Design the shaft on which the free end of a turning welding cradle runs, 12 a year. From its mounting face, which lies on an insulating disc whose rim fits over a 176 mm diameter, nine M12 screws on a 142 mm circle pass through it in insulating sleeves of 16.3 mm, made for a 25 mm grip, under 35 mm washers. A self-aligning ball bearing of 55 mm bore and 25 mm width is centred 145 mm from that face, carries 4,700 N and is held by an M55 × 2 locknut 13 mm wide.

A flange and a journal in one piece save a joint in the load path. I turn it from C45 bar.

The flange is 176 mm across to fit the disc's rim, and 25 mm thick to suit the sleeves, with nine 16.5 mm holes. Behind it the shaft is 68 mm thick up to the bearing's shoulder, 132.5 mm from the face. The washers reach in to a radius of 53.5 mm, so there is room for a 6 mm fillet at the root. Bending there is 4,700 N × 120 mm = 564 Nm. With the 25 mm bore that gives 19 MPa, low enough for a shaft that turns under load.

The 55 mm journal is ground for a light press. The thread begins at the bearing's outer face, and its 19 mm are long enough for the 13 mm nut. Without a relief groove the nut jams on the shallow last turns and stops a few millimetres short of the bearing, which it then doesn't hold. So the thread runs out into a groove 4 mm wide, from 153.5 to 157.5 mm from the mounting face. At 52 mm in diameter it is deeper than the thread, whose root is 52.5 mm, and its corners have a 1 mm radius. That leaves the bearing 21 mm of journal.

CAD program (CadQuery, mm):

```python
"""Tail shaft."""

import cadquery as cq

SNUG = 0.01
# hollow cycloidal reducer RV-100C, 36.75:1
RV100C_OUT, RV100C_OUT_PCD, RV100C_OUT_BOLTS = 176, 142, 9
HEAD_X = 90
HEAD_LENGTH = 325
FACEPLATE = 50
INSULATOR = 5
SLEEVE_HOLE = 16.5
SLEEVE_GRIP = 25
FACE_X = HEAD_X + HEAD_LENGTH + INSULATOR + FACEPLATE
SPAN = 2990
TAIL_FACE_X = FACE_X + SPAN
TAIL_X = 3610
TAIL_BEARING, TAIL_NUT = (55, 100, 25), (75, 13)  # 2211-2RS and KMK11
TAIL_SHOULDER, TAIL_BORE = 68, 25
TAIL_GROOVE = (52, 4)  # diameter and width: the locknut's thread runs out in it, under the bearing's outer edge
TAIL_SEAT = TAIL_X - TAIL_FACE_X - INSULATOR - TAIL_BEARING[2] / 2

TAIL_THREAD = TAIL_SEAT + TAIL_BEARING[2] - 1
TAIL_SHAFT = TAIL_THREAD + TAIL_NUT[1] + 7

r, flange = (TAIL_BEARING[0] + SNUG) / 2, RV100C_OUT / 2
shoulder = TAIL_SHOULDER / 2
root, end = TAIL_GROOVE[0] / 2, TAIL_SEAT + TAIL_BEARING[2]
start = end - TAIL_GROOVE[1]

shaft = (
    cq.Workplane("XZ")
    .moveTo(TAIL_BORE / 2, 0)
    .lineTo(flange - 1, 0)
    .lineTo(flange, 1)
    .lineTo(flange, SLEEVE_GRIP - 1)
    .lineTo(flange - 1, SLEEVE_GRIP)
    .lineTo(shoulder + 6, SLEEVE_GRIP)
    .tangentArcPoint((shoulder, SLEEVE_GRIP + 6), relative=False)
    .lineTo(shoulder, TAIL_SEAT)
    .lineTo(r, TAIL_SEAT)
    .lineTo(r, start)
    .lineTo(root + 1, start)
    .tangentArcPoint((root, start + 1), relative=False)
    .lineTo(root, end - 1)
    .tangentArcPoint((root + 1, end), relative=False)
    .lineTo(r, end)
    .lineTo(r, TAIL_SHAFT - 1.5)
    .lineTo(r - 1.5, TAIL_SHAFT)
    .lineTo(TAIL_BORE / 2, TAIL_SHAFT)
    .close()
    .revolve(360, (0, 0, 0), (0, 1, 0))
)

# An odd number of them is symmetric about y.
output_bolts = (
    cq.Workplane("XY")
    .polarArray(RV100C_OUT_PCD / 2, 90, 360, RV100C_OUT_BOLTS)
    .circle(SLEEVE_HOLE / 2)
    .extrude(SLEEVE_GRIP)
)

result = shaft.cut(output_bolts)
```
